- Closes a small electronics box at the foot of a robot and carries the circuit board inside it.
- Datum: centre of the box's rim, x across, y up. The rim is 110 × 170 mm, with a rounded ear 6 mm in radius at x = ±57, y = 0.
- Six M5 screws pass at (±48, ±78) and (±57, 0). They press the lid on a soft rubber gasket 2 mm thick.
- Board: 92 × 108 mm, centred at y = 14, held 8 mm behind the lid on M3 standoffs on an 82 × 98 mm pattern.
- A data socket with an M16 × 1 thread goes through at y = −58.
- Hosed down, IP65. Fitters open it now and then.
- 300 a year.

The lid must press the gasket evenly between screws that stand up to 96 mm apart. A flat 5 mm sheet of 5052-H32 is stiff enough for a soft gasket, and thick enough to take the socket's fine M16 thread directly, without a nut inside.

Its outline follows the rim, ears included, so the gasket is covered everywhere and no edge stands out.

Laser cutting gives the outline and the six 5.5 mm screw holes. The four 3.4 mm holes for the standoffs are smaller than the sheet is thick, so they are drilled in a jig, where the M16 thread is also tapped.

The board hangs on the lid, so it comes out with it, and fitters can reach it without working inside the box. Each standoff is held by a screw from outside, which needs a sealing ring under its head.

The lid is tumbled and painted.

CAD program (CadQuery, mm):

```python
"""Data box lid."""

import cadquery as cq

CLEAR = {3: 3.4, 4: 4.5, 5: 5.5, 6: 6.6, 8: 9, 10: 11, 12: 13.5, 16: 17.5, 20: 22, 24: 26}
BOX = (110, 170)
BOX_SCREWS = (96, 156)
BOX_EAR = (57, 6)  # a screw channel outside the middle of each long side: x, radius
LID_T = 5
BOARD_UP = 14
BOARD_HOLES = (82, 98)
DATA_SOCKET_UP = -58


def box_outline(t):
    x, (ear, r) = BOX[0] / 2, BOX_EAR
    ears = (
        cq.Workplane("XY")
        .box(2 * (ear + r), 2 * r, t, centered=(True, True, False))
        .edges("|Z")
        .fillet(r - 1)
    )
    return (
        cq.Workplane("XY")
        .box(*BOX, t, centered=(True, True, False))
        .edges("|Z")
        .fillet(7)
        .union(ears)
        .edges("|Z")
        .filter(lambda e: abs(abs(e.Center().x) - x) < 0.01 and abs(abs(e.Center().y) - r) < 0.01)
        .fillet(2)
    )


result = (
    box_outline(LID_T)
    .faces(">Z")
    .workplane(origin=(0, 0, LID_T))
    .rarray(*BOX_SCREWS, 2, 2)
    .hole(CLEAR[5])
    .pushPoints([(side * BOX_EAR[0], 0) for side in (1, -1)])
    .hole(CLEAR[5])
    .pushPoints([(0, DATA_SOCKET_UP)])
    .hole(16)
    .center(0, BOARD_UP)
    .rarray(*BOARD_HOLES, 2, 2)
    .hole(CLEAR[3])
)
```
